The fixed core of a drone's rotor motor: it carries the windings and both shaft bearings. Heights are in mm from the top face of the arm's mount, along the rotor's axis.

- The mount is a 3.5 thick plate with a 20 hole and four M3 x 8 screws from below, on a 30 circle.
- The winding stack has a 22 bore and stands from 7.5 to 17.5. Its coils hang 2 lower.
- Two bearings, 6 x 15 x 5, lie at -1.5 to 3.5 and at 14.5 to 19.5. A clip slides onto the shaft sideways, directly below the lower one.
- The turning roof passes at 21.
- The shaft pulls upwards with up to 85 N, through the lower bearing. The windings react 1.2 N m.
- 6,300 rpm, damp sea air; 1,200 a year.

Both bearings and the windings must share one axis, so this is a turned part. The bearings' outer rings stay pressed in for years. In damp air that favours 6061-T6, which doesn't crack under lasting stress as 7075-T6 can.

The seats are 14.99 mm, with a 13 mm shoulder bore between them. The lower bearing enters from below, so thrust pushes it against its shoulder and not out of its press fit. It ends flush with the base, which leaves the way free for the clip.

A 19.9 mm pilot centres the base in the mount. The 38 mm flange is 4.5 mm thick: all that an M3 x 8 has left after the plate, and 1 mm short of the coils. The stack sits on a 21.96 mm spigot against a 25 mm shoulder. Bonded over 10 mm, it holds 1.2 N m at only 0.16 MPa.

The part in build123d (millimetres):

```python
"""Motor base. Z runs up the rotor's axis; the top face of the arm's mount, from which the brief measures, is at Z = 12.5."""

import math
from collections import namedtuple
from build123d import *

Hole = namedtuple("Hole", "at along d depth kind through fine", defaults=("drill", True, None))
UP = (0, 0, 1)
STANDING = (Align.CENTER, Align.CENTER, Align.MIN)
PITCH = {2: 0.4, 2.5: 0.45, 3: 0.5, 4: 0.7, 6: 1}
BEARING_FIT = 0.01
LEAD_IN = 0.3


def polar(r, angle):
    return r * math.cos(math.radians(angle)), r * math.sin(math.radians(angle))


def facing(at, z, x=None):
    return Plane(origin=at, z_dir=z, x_dir=x).location


LINK_D = 4
MOUNT_TOP = 12.5
MOTOR_BOLTS = [polar(15, a) for a in range(45, 360, 90)]  # four M3 on a 30 circle
MOTOR_FLANGE_R = 19
PILOT_D = 20
ROTOR_BEARING, ROTOR_BEARINGS_Z = (6, 15, 5), (MOUNT_TOP - 1.5, 27)  # 696; the lower one is flush, so the clip slides on below the base
STATOR_BORE = 22
STACK_Z = 20
LEG_D = 12


def outline(points, plane=Plane.XY):
    """A polygon; a third number rounds that corner."""
    with BuildSketch(plane) as sketch:
        Polygon(*[p[:2] for p in points], align=None)
        for x, y, *radius in points:
            if radius:
                fillet(sketch.vertices().sort_by_distance((x, y, 0))[0], radius[0])
    return sketch.sketch


def turn(profile):
    outside, inside = profile
    revolve(outline(outside + inside[::-1], Plane.XZ), Axis.Z)


def rod(at, along, d, length, mode=Mode.ADD):
    with Locations(facing(at, along)):
        Cylinder(d / 2, length, align=STANDING, mode=mode)


def led_in(h):
    """Bores, seats and sockets have a chamfered mouth."""
    return h.d > LINK_D if h.kind in ("ream", "bore", "mouth") else h.kind == "flat" and h.d > LEG_D and not h.through


def drill(holes):
    for h in holes:
        if h.depth:
            rod(h.at, h.along, h.d, h.depth, Mode.SUBTRACT)
        if led_in(h):
            with Locations(facing(h.at, h.along)):
                Cone(h.d / 2 + LEAD_IN, h.d / 2 - LEAD_IN, 2 * LEAD_IN, align=STANDING, mode=Mode.SUBTRACT)
        if h.kind == "tap" and not h.through:
            rod(h.at, h.along, h.d - PITCH[h.d], h.depth + 3 * PITCH[h.d], Mode.SUBTRACT)


def seats(bearing, low, high, start, end):
    """The bore of a housing with a bearing seat at each end and a shoulder between."""
    r, w = (bearing[1] - BEARING_FIT) / 2, bearing[2]
    return [(r + 0.3, start), (r, start + 0.3), (r, low + w), (r - 1, low + w), (r - 1, high), (r, high), (r, end - 0.3), (r + 0.3, end)]


BASE_TOP, FLANGE_TOP, SPIGOT_R = ROTOR_BEARINGS_Z[1] + ROTOR_BEARING[2], MOUNT_TOP + 4.5, STATOR_BORE / 2 - 0.02
MOTOR_BASE = ([(PILOT_D / 2 - 0.35, MOUNT_TOP - 1.5), (PILOT_D / 2 - 0.05, MOUNT_TOP - 1.2), (PILOT_D / 2 - 0.05, MOUNT_TOP), (MOTOR_FLANGE_R, MOUNT_TOP), (MOTOR_FLANGE_R, FLANGE_TOP),
               (12.5, FLANGE_TOP), (12.5, STACK_Z), (SPIGOT_R, STACK_Z), (SPIGOT_R, BASE_TOP - 0.5), (SPIGOT_R - 0.5, BASE_TOP)],
              seats(ROTOR_BEARING, *ROTOR_BEARINGS_Z, MOUNT_TOP - 1.5, BASE_TOP))
MOTOR_BASE_HOLES = [Hole((x, y, MOUNT_TOP), UP, 3, FLANGE_TOP - MOUNT_TOP, "tap") for x, y in MOTOR_BOLTS]

with BuildPart() as part:
    turn(MOTOR_BASE)
    drill(MOTOR_BASE_HOLES)

result = part.part
```
